Please design the drive-side half of a split wheel hub for a small robot; two are needed in all. Datum is the wheel's middle plane, z towards the drive.

- Drive: a round servo horn, 19 mm across. Its flat face is at z 7.8, with four 1.8 mm holes on a 7.3 mm radius for 1.6 × 6 mm thread-forming screws, through a flange 1.6 mm thick. In its centre is a recess 6.5 mm across and 1.4 mm deep, whose floor sits on the shaft's end. An M3 screw runs through the wheel's axis into the shaft.
- Other hub half: meets this one at z 0. It has four sprung fingers, 4.6 mm in outer radius and 0.8 mm thick, with barbs out to 5.3 mm. The barbs catch at z 2.3 and the tips reach z 3.8.
- Foam tyre: bore 17.8 mm across to z 3.5, then a 45° flank to 26 mm across at z 7.6. It wants about 0.6 mm of squeeze, and is glued.

Jam torque is 0.28 N m.

The barbs need an undercut socket inside a solid hub, and there are only two pieces. Sintering PA12 powder forms the socket without tooling.

Outside, a 19 mm barrel and a 45° flank to a 26 mm rim press 0.6 mm into the foam. Towards the drive, an 18.4 mm seat meets the horn at z 7.8. From it a 6.2 mm pilot rises 1.4 mm to the floor of the horn's recess. The pilot centres the wheel, and lets the M3 screw clamp the horn's floor against the shaft.

The four small screws take the torque: 280 / (4 × 7.3) = 9.6 N each. With 4.4 mm of screw in the plastic, that is 9.6 / (1.6 × 4.4) = 1.4 MPa. Their pilot holes are 1.3 mm.

The socket's mouth has a radius of 4.9 mm, 0.3 mm clear of the fingers. At z 2 it opens to 5.7 mm, so that the barbs spring out behind a ledge. A post with a 3.4 mm bore stays in the middle to guide the M3 screw.

CAD program (CadQuery, mm):

```python
"""Inner hub."""

import cadquery as cq

PLAY, LEAD_IN = 0.3, 0.3  # play: where a printed face passes another piece
SPLINE_L = 3.3
OUTPUT_END = 41.8
HORN_L = 5.7
HORN_FLOOR = 1
HORN_RECESS_D = 6.5
HORN_Z = OUTPUT_END - SPLINE_L
HORN_SCREW_R = 7.3
HORN_SCREWS = 4
TYRE_Y = 52
RIM_D, RIM_W, RIM_Z, RIM_T = 26, 1.5, 8.3, 1.3
DISH_D, DISH_Z = 19.4, 5.3
BARREL_D, BARREL_Z = 19, 3.5
HUB_BORE = 3.4
SNAP_R = 4.6
SNAP_BARB = 0.7
SNAP_Z = -2
SNAP_ROOM_Z = 4.1
POST_R = 2.8
HORN_SEAT_D, HORN_SEAT_Z = 18.4, TYRE_Y - HORN_Z - HORN_L  # the inner hub's face for the horn
SMALL_SCREW_PILOT = 1.3


def hub_half():
    """A dished flange on half the barrel, from the wheel's middle plane out."""
    return (
        cq.Workplane("XZ")
        .polyline([
            (0, 0),
            (BARREL_D / 2, 0),
            (BARREL_D / 2, BARREL_Z),
            (RIM_D / 2, RIM_Z - RIM_T),
            (RIM_D / 2, RIM_Z),
            (RIM_D / 2 - RIM_W, RIM_Z),
            (DISH_D / 2, DISH_Z),
            (0, DISH_Z),
        ])
        .close()
        .revolve(360, (0, 0), (0, 1))
        .edges(">Z")
        .fillet(0.6)
        .edges("<Z")
        .chamfer(0.5)
    )


dish = cq.Workplane("XY", origin=(0, 0, DISH_Z))
seat = dish.circle(HORN_SEAT_D / 2).extrude(HORN_SEAT_Z - DISH_Z)
# the pilot centres in the horn and clamps it to the shaft's end
pilot = (
    cq.Workplane("XY", origin=(0, 0, DISH_Z))
    .circle(HORN_RECESS_D / 2 - 0.15)
    .extrude(TYRE_Y - OUTPUT_END - HORN_FLOOR - DISH_Z)
    .edges(">Z")
    .chamfer(LEAD_IN)
)

mouth, room = SNAP_R + PLAY, SNAP_R + SNAP_BARB + 0.4
# the socket of the snap
socket = (
    cq.Workplane("XZ")
    .polyline([
        (POST_R, 0),
        (mouth + 0.5, 0),
        (mouth, 0.5),
        (mouth, -SNAP_Z),
        (room, -SNAP_Z),
        (room, SNAP_ROOM_Z),
        (POST_R, SNAP_ROOM_Z),
    ])
    .close()
    .revolve(360, (0, 0), (0, 1))
)
bore = cq.Workplane("XY").circle(HUB_BORE / 2).extrude(TYRE_Y - OUTPUT_END, both=True)
screws = (
    cq.Workplane("XY")
    .polarArray(HORN_SCREW_R, 0, 360, HORN_SCREWS)
    .circle(SMALL_SCREW_PILOT / 2)
    .extrude(HORN_SEAT_Z)
)

result = hub_half().union(seat).union(pilot).cut(socket).cut(bore).cut(screws)
```
